Design the bottom closure of a micro servo that drops through a 23 x 12.5 mm panel cut-out. Taking z from its underside and x from its middle, it meets a 22.8 x 12.2 mm case at z 7.0, which has 1.1 mm peg holes, 1.3 mm deep, at (-10.15, 4.85) and (10.15, -4.85).

Two screws enter from below at (-9.95, -4.65) and (9.95, 4.65), with heads 1.8 mm wide and 0.75 mm high; they are 20 mm long and must reach z 21.45. A circuit board has its underside at z 3.2 and its end at x -9.6. It is soldered to a motor that must not back out downward, and solder ends reach down to z 2.1. At the +x end three 1.2 mm cores leave side by side, centred at z 5.4, under a 3.6 mm wide tongue that presses down to z 5.75. The case is see-through, and 300,000 are needed a year.

A shallow tub in clear ABS does this, used as it leaves the mould. Walls are 1.0 mm and the floor 1.1, which keeps it clear of the solder ends.

The screw length sets the head seats at z 1.45, so the heads sit 0.7 mm below the surface. Their recesses open to the corners, and pads keep 1.0 mm of plastic above each seat. In the other two corners, 1.0 mm pegs locate the case.

The lead leaves through a notch 3.9 mm wide with its floor at z 4.8. It is open at the seam, so the cores are laid in and the mould needs no side core. Tongue and notch floor leave 0.95 mm for the 1.2 mm cores, which grips them. Two ribs stand under the board's end with a 0.15 mm gap. They do not load it in normal use, but catch it if the motor moves down.

CAD program (OpenSCAD, mm):

```openscad
// Bottom cover.

$fn = 96;
eps = 0.01;

LOWER_SEAM = 7.0;
UPPER_SEAM = 17.1;
CASE_L = 22.8;  // at the lower seam
CASE_W = 12.2;
CORNER_R = 0.9;
EDGE_R = 0.3;
WALL = 1.0;
DRAFT = 0.55;
FLOOR = 1.1;
DECK = 1.1;
ROOM_CORNER_R = 0.4;
ROOM_EDGE_R = 0.25;
// ejector prints inside the bottom cover
FLOOR_PRINT_D = 2.0;
FLOOR_PRINT_X = 6.7;
FLOOR_PRINT_Y = 2.6;
FLOOR_PRINT_H = 0.1;
POST_X = 10.15;
POST_Y = 4.85;
POST_R = 1.15;
PEG_AT = [[-POST_X, POST_Y], [POST_X, -POST_Y]];
PEG_D = 1.0;
PEG_H = 1.1;
PEG_CHAMFER = 0.2;
SCREW_X = 9.95;
SCREW_Y = 4.65;
SCREW_AT = [[-SCREW_X, -SCREW_Y], [SCREW_X, SCREW_Y]];
SCREW_SEAT = 1.45;
SCREW_CLEAR_D = 1.3;
SCREW_GROOVE_D = 1.5;
HEAD_RECESS_R = 1.05;
MOTOR_L = 12;
MOTOR_TOP = UPPER_SEAM - DECK;
MOTOR_Z = MOTOR_TOP - MOTOR_L;
BOARD_T = 0.8;
BOARD_Z = MOTOR_Z - BOARD_T;
// two ribs under the board keep the motor from backing out
LEDGE_L = 1.4;
LEDGE_W = 1.1;
LEDGE_Y = 1.8;
LEDGE_GAP = 0.15;
CORE_D = 1.2;
LEAD_Z = 5.4;
NOTCH_W = 3.9;

// An outline is a counterclockwise list of arcs [centre, radius, from, to],
// joined by straight walls. The angles are those of the outward normal;
// a hollow arc has a negative radius.
function half_turn(arcs) = [for (a = arcs) [-a[0], a[1], a[2] + 180, a[3] + 180]];

function rounded_outline(length, width, radius) =
    let (x = length / 2 - radius, y = width / 2 - radius,
         half = [[[x, y], radius, 0, 90], [[-x, y], radius, 90, 180]])
    concat(half, half_turn(half));

// The inside of a case piece, between its corner posts.
function room_outline(length, width, wall) =
    let (r = ROOM_CORNER_R,
         x = length / 2 - wall - r,
         y = width / 2 - wall - r,
         reach = POST_R + r,
         a = asin((POST_Y - y) / reach),
         b = asin((POST_X - x) / reach),
         half = [
             [[x, y], r, 0, 90],
             [[-POST_X + reach * cos(a), y], r, 90, 180 - a],
             [[-POST_X, POST_Y], -POST_R, 180 - a, 90 + b],
             [[-x, POST_Y - reach * cos(b)], r, 90 + b, 180]
         ])
    concat(half, half_turn(half));

// The outline's points, moved inwards. Hollow arcs share their end points with their neighbours.
function ring(outline, inset, steps = 24) = [
    for (a = outline)
        let (skip = a[1] < 0 ? 1 : 0)
        for (i = [skip : steps - skip])
            let (t = a[2] + (a[3] - a[2]) * i / steps)
            a[0] + (a[1] - inset) * [cos(t), sin(t)]
];

// The outline sunk from the lower seam to the height end, narrowing by the
// mould's draft, with that end's edge rounded.
module drafted(outline, end, edge_r, over = 0) {
    steps = 12;
    arc_z = end + edge_r;
    arc_inset = (LOWER_SEAM - arc_z) * tan(DRAFT) + edge_r / cos(DRAFT);
    profile = concat(
        [[-over * tan(DRAFT), LOWER_SEAM + over]],
        [for (i = [0 : steps])
            let (t = DRAFT + (90 - DRAFT) * i / steps)
            [arc_inset - edge_r * cos(t), arc_z - edge_r * sin(t)]]
    );
    n = len(ring(outline, 0));
    last = len(profile) - 1;
    polyhedron(
        points = [for (p = profile) for (q = ring(outline, p[0])) [q[0], q[1], p[1]]],
        faces = concat(
            [[for (i = [n - 1 : -1 : 0]) i]],
            [for (k = [0 : last - 1]) for (i = [0 : n - 1])
                [k * n + i, k * n + (i + 1) % n, (k + 1) * n + (i + 1) % n]],
            [for (k = [0 : last - 1]) for (i = [0 : n - 1])
                [k * n + i, (k + 1) * n + (i + 1) % n, (k + 1) * n + i]],
            [[for (i = [0 : n - 1]) last * n + i]]
        ),
        convexity = 6
    );
}

// The two screws' ways along the corners, from the lower seam to the height end.
module screw_grooves(end) {
    r = SCREW_GROOVE_D / 2;
    h = LOWER_SEAM - end;
    for (at = SCREW_AT)
        translate([at[0], at[1], end])
            cylinder(h = h + eps, r1 = r - h * tan(DRAFT), r2 = r + eps * tan(DRAFT));
}

module peg() {
    translate([0, 0, -eps])
        cylinder(h = PEG_H - PEG_CHAMFER + eps, d = PEG_D);
    translate([0, 0, PEG_H - PEG_CHAMFER])
        cylinder(h = PEG_CHAMFER, r1 = PEG_D / 2, r2 = PEG_D / 2 - PEG_CHAMFER);
}

// The bottom cover's outside.
module tub() {
    drafted(rounded_outline(CASE_L, CASE_W, CORNER_R), 0, EDGE_R);
}

module lead_notch() {
    translate([CASE_L / 2 - 1.5 * WALL, -NOTCH_W / 2, LEAD_Z - CORE_D / 2])
        cube([3 * WALL, NOTCH_W, LOWER_SEAM]);
}

module ledge() {
    h = BOARD_Z - LEDGE_GAP - FLOOR;
    inset = h * tan(DRAFT);
    linear_extrude(height = h + eps,
                   scale = [1 - 2 * inset / LEDGE_L, 1 - 2 * inset / LEDGE_W])
        square([LEDGE_L, LEDGE_W], center = true);
}

module head_recess() {
    r = HEAD_RECESS_R;
    translate([0, 0, -eps])
        linear_extrude(height = SCREW_SEAT + eps)
            translate([r, r])
                offset(r = r)
                    square(2 * r, center = true);
}

difference() {
    union() {
        difference() {
            tub();
            drafted(room_outline(CASE_L, CASE_W, WALL), FLOOR, ROOM_EDGE_R, eps);
        }

        // Pads over the screw heads, the ribs under the board, and the ejector prints
        translate([0, 0, FLOOR - eps])
            linear_extrude(height = SCREW_SEAT + WALL - FLOOR + eps)
                intersection() {
                    union()
                        for (at = SCREW_AT)
                            translate(at)
                                circle(HEAD_RECESS_R + WALL);
                    square([CASE_L - WALL, CASE_W - WALL], center = true);
                }
        for (side = [-1, 1])
            translate([WALL - CASE_L / 2 + LEDGE_L / 2, side * LEDGE_Y, FLOOR - eps])
                ledge();
        for (x = [-1, 1], y = [-1, 1])
            translate([x * FLOOR_PRINT_X, y * FLOOR_PRINT_Y, FLOOR - eps])
                cylinder(h = FLOOR_PRINT_H + eps, d = FLOOR_PRINT_D);

        for (at = PEG_AT)
            translate([at[0], at[1], LOWER_SEAM])
                peg();
    }

    // Open corner recesses for the heads, and the screw holes
    for (i = [0, 1])
        translate(SCREW_AT[i])
            rotate([180, 0][i])
                head_recess();
    screw_grooves(SCREW_SEAT + WALL);
    for (at = SCREW_AT)
        translate([at[0], at[1], SCREW_SEAT - eps])
            cylinder(h = WALL + 2 * eps, d = SCREW_CLEAR_D);

    lead_notch();
}
```
